- Holds the two bearings of a robot arm's shoulder shaft; 400 a year.
- Datum: outer face of the steel bracket, on the shaft's axis; outward is positive, in mm.
- Bracket: 5 thick, 30.0 hole, four M4 threads at ±13 vertically and ±15 horizontally.
- Bearings 6802 (15 x 24 x 5). The shaft's circlip and shoulder place them at -2 to 3 and 28 to 33. Their outer rings are a sliding fit, held by retaining compound.
- A plastic cover slides over with a 32.4 bore. Its two pillars end at 4 and are fixed by M3 screws at ±20.5 horizontally.
- Load: 50 N down on the arm, 95 out from the bracket, which puts 157 N on the outer bearing and 107 N on the inner. Slow swinging, indoors.

Two coaxial seats on one axis make this a turned part. 6061 bar is ample for 157 N and needs no coating indoors.

A 29.9 spigot, 2 mm long, centres it in the bracket. The 54 mm flange is 4 thick, so it ends where the cover's pillars stand. It has four 4.5 mm clearance holes and two M3 threads.

The barrel is 32 across and ends flush with the outer bearing at 33. Each seat is 24.02, a sliding fit for the outer ring, and 5 deep. That leaves 4 mm of wall round the outer seat and 3 mm in the spigot.

Between the seats the bore drops to 21. With its 0.5 mm chamfer, this gives each outer ring a 1 mm shoulder and sets the bearings 30 mm apart, centre to centre. Both seats open outwards, so each bearing goes in from its own end.

CAD program (build123d, mm):

```python
"""Shoulder housing. Its spigot starts at z = 0, which is -2 from the bracket's outer face; z points outward and x up."""

from build123d import *

EDGE = 0.5  # lead-in chamfer of turned pieces
CLEAR = {3: 3.4, 4: 4.5, 5: 5.5, 6: 6.6}  # clearance holes
HOUSING_HOLES = (26, 30)
COLLAR_SCREW_Y = 20.5
HOUSING_OUTSIDE, HOUSING_BORE = [(29.9, 2), (54, 6), (32, 35)], [(24.02, 5), (21, 30), (24.02, 35)]  # H7 seats for 6802: the outer rings slide in
SIDES = (1, -1)


def corners(length, width, x=0, y=0):
    return [(x + i * length / 2, y + j * width / 2) for i in SIDES for j in SIDES]


def holes(places, diameter, depth=None):
    """Holes in the piece being built, so deep to both sides of each place."""
    with Locations(*places):
        Hole(diameter / 2, depth)


def revolved(*points):
    with BuildPart() as piece:
        with BuildSketch(Plane.XZ):
            Polygon(*points, align=None)
        revolve(axis=Axis.Z)
    return piece.part


def contour(steps, sign=1):
    """Points (r, z) along the steps of a shaft (sign 1) or a bore (-1), with a chamfer on each edge that stands out."""
    points, start = [], 0
    for k, (diameter, end) in enumerate(steps):
        r = diameter / 2
        proud = [not 0 <= j < len(steps) or sign * (diameter - steps[j][0]) > 2 * EDGE for j in (k - 1, k + 1)]
        points += [(r - sign * EDGE, start), (r, start + EDGE)] if proud[0] else [(r, start)]
        points += [(r, end - EDGE), (r - sign * EDGE, end)] if proud[1] else [(r, end)]
        start = end
    return points


def turned(outside, bore=None):
    inside = contour(bore, -1) if bore else [(0, 0), (0, outside[-1][1])]
    return revolved(*contour(outside), *inside[::-1])


with BuildPart() as housing:
    add(turned(HOUSING_OUTSIDE, HOUSING_BORE))
    holes(corners(*HOUSING_HOLES), CLEAR[4])
    holes([(0, side * COLLAR_SCREW_Y) for side in SIDES], 3)

result = housing.part
```
